- Finger grip at the end of a sliding lock bar; two gloved fingers pull a pair of them sideways to fold a drone's arm.
- Screws onto a brass M3 stud 5.5 mm long, whose first 1.2 mm is relieved to 2.3 mm across, and seats on the bar's 5 mm shoulder.
- The shoulder stands 0.15 mm out from the bracket, and the grip slides along that face.
- Datum: the arm's pivot axis. At its nearest the stud's axis is 7.4 mm inboard and 5.5 mm above. The pivot's head there is 7 mm across.
- Pull: normally about 10 N on each, 25 N if the lock runs dry.
- Must be easy to spot on a dark frame, outdoors.
- 4,000 a year.

The pivot's head limits the diameter. The two axes come within 9.2 mm, and the head takes 3.5 mm of that, so a 9 mm knob passes with 1.2 mm to spare.

It is 9.5 mm long, for a gloved fingertip. A 7.2 mm waist between two rims keeps the finger from slipping off, and 0.8 mm coves ease the waist's corners. The foot is a flat 9 mm face that seats on the bar's shoulder.

All of this is round, so it is turned and parted from 6061 bar. The outer end is cupped, 5.5 mm wide and 3.5 mm deep. That shortens the thread to 6 mm, just longer than the stud, and takes out weight. About 4.3 mm of thread engages. The pull comes across the stud and bends it: 25 N at the middle of the waist, 5.25 mm from the shoulder, makes 131 N mm. Even with no help from the shoulder that is about 110 MPa in the 2.3 mm neck, and half-hard free-cutting brass yields at 170 MPa or more. Red anodising protects the metal and marks the four locks on a dark frame.

CAD program (build123d, mm):

```python
"""Knob. The origin is the centre of its foot, on the stud's axis, not the arm's pivot; Z points outward from the bracket."""

from build123d import *

M3 = 3
LEAD_IN = 0.3
KNOB_D, KNOB_L, KNOB_WAIST, KNOB_FOOT, KNOB_RIM, KNOB_COVE = 9, 9.5, 7.2, 2.5, 1.5, 0.8
KNOB_CUP_D, KNOB_CUP = 5.5, 3.5


def near(shapes, *points):
    """Of a sketch's vertices, the nearest to each point."""
    return [shapes.sort_by_distance((*p, 0))[0] for p in points]


r, waist, rim = KNOB_D / 2, KNOB_WAIST / 2, KNOB_L - KNOB_RIM
with BuildPart() as knob:
    with BuildSketch(Plane.XZ) as half:
        Polygon((M3 / 2, 0), (r, 0), (r, KNOB_FOOT), (waist, KNOB_FOOT), (waist, rim), (r, rim), (r, KNOB_L),
                (KNOB_CUP_D / 2, KNOB_L), (KNOB_CUP_D / 2, KNOB_L - KNOB_CUP), (M3 / 2, KNOB_L - KNOB_CUP), align=None)
        fillet(near(half.vertices(), (waist, KNOB_FOOT), (waist, rim)), KNOB_COVE)
        chamfer(near(half.vertices(), (r, 0), (r, KNOB_L), (KNOB_CUP_D / 2, KNOB_L)), LEAD_IN)
    revolve(axis=Axis.Z)

result = knob.part
```
